This part meters the paint in a low-pressure spray gun and forms the inner edge of its air ring. Measure everything from the flat end of the barrel, forward toward the spray.

- Needle: on the axis, with a cone of 47 degrees included angle. Shut, the cone is 2.5 mm across at 8.6 mm forward, and presses with about 20 N.
- Paint channel in the barrel: 11.2 mm bore, with a shoulder 6.1 mm deep, then a 9.2 mm bore.
- Air: comes out of the barrel's end between 14.2 and 32.8 mm diameter and must pass forward. The outlets beyond total 58 mm².
- Air cap: presses toward the barrel on a ring 33 to 36.6 mm across, 2 mm forward. Its front opening is 8.8 mm across and ends 10.5 mm forward.
- Key on the barrel's end: 2.4 mm wide, 16.8 to 18.2 mm from the axis, 1.6 mm high.

The paint joint must stay tight when the cap is slackened. Water-thinned paint, wiped with white spirit. 100,000 a year.

Shut-off depends on the seat being true to the bore, so one core pin forms both. I mould the part in acetal, which holds small sizes well and takes the needle's sliding contact.

The bore is 2.5 mm, and the seat behind it has the needle's own angle, so they meet on a cone and not on an edge. The tip is 4.6 mm across, which leaves a 2.1 mm air ring inside the cap's opening.

A 2 mm flange, 36.6 mm across, is clamped between cap and barrel. Six 6 mm holes in it pass the air: 170 mm², about three times the outlets. A 2.6 mm notch fits over the key.

If the flange sealed the paint, slackening the cap would make it leak. So an O-ring 8.5 x 1.5 sits on the 8.8 mm tail and seals outward against the 11.2 mm bore. The 1.2 mm gap squeezes it by a fifth, whether the cap is tight or not.

The model, in CadQuery:

```python
"""Nozzle. The barrel's axis is x; its flat end is at x = -31, and forward, toward the spray, is -x."""

import cadquery as cq

NOSE_X = -31
NOSE_R = 18.4
CHANNEL_R = 5.6
TIP_X, SEAT_X, NOZZLE_BORE, FLANGE_R, FLANGE_T = -41.5, -39.6, 2.5, 18.3, 2
NOZZLE_SEAL_X, NOZZLE_GLAND, NOZZLE_TAIL_R, NOZZLE_END = -26, 2.2, 4.4, -23.2


def across(x, z=0):
    """The plane square to the barrel at x; its sketch axes are y and z."""
    return cq.Workplane("YZ", origin=(x, 0, z))


front, spigot, step = NOSE_X - FLANGE_T, CHANNEL_R - 0.12, NOZZLE_SEAL_X - NOZZLE_GLAND / 2

# the O-ring on its tail seals radially, so it stays tight when the cap is slackened
nozzle = (
    cq.Workplane("XY")
    .polyline([
        (TIP_X, NOZZLE_BORE / 2), (TIP_X, 2.3), (TIP_X + 1.5, 2.4), (-35.5, 4.9), (front, 5.1), (front, FLANGE_R), (NOSE_X, FLANGE_R),
        (NOSE_X, spigot), (step, spigot - 0.04), (step, NOZZLE_TAIL_R), (NOZZLE_END - 0.4, NOZZLE_TAIL_R - 0.03), (NOZZLE_END, NOZZLE_TAIL_R - 0.3),
        (NOZZLE_END, 3.3), (-36.5, 3.1), (SEAT_X + 0.9, NOZZLE_BORE / 2 + 0.39), (SEAT_X, NOZZLE_BORE / 2),
    ])
    .close()
    .revolve(360, (0, 0, 0), (1, 0, 0))
)

holes = across(front).polarArray(12.3, 0, 360, 6).circle(3).extrude(FLANGE_T)
notch = across(front).center(0, 0.2 - NOSE_R).rect(2.6, 3).extrude(FLANGE_T)  # notch for the key

result = nozzle.cut(holes).cut(notch)
```
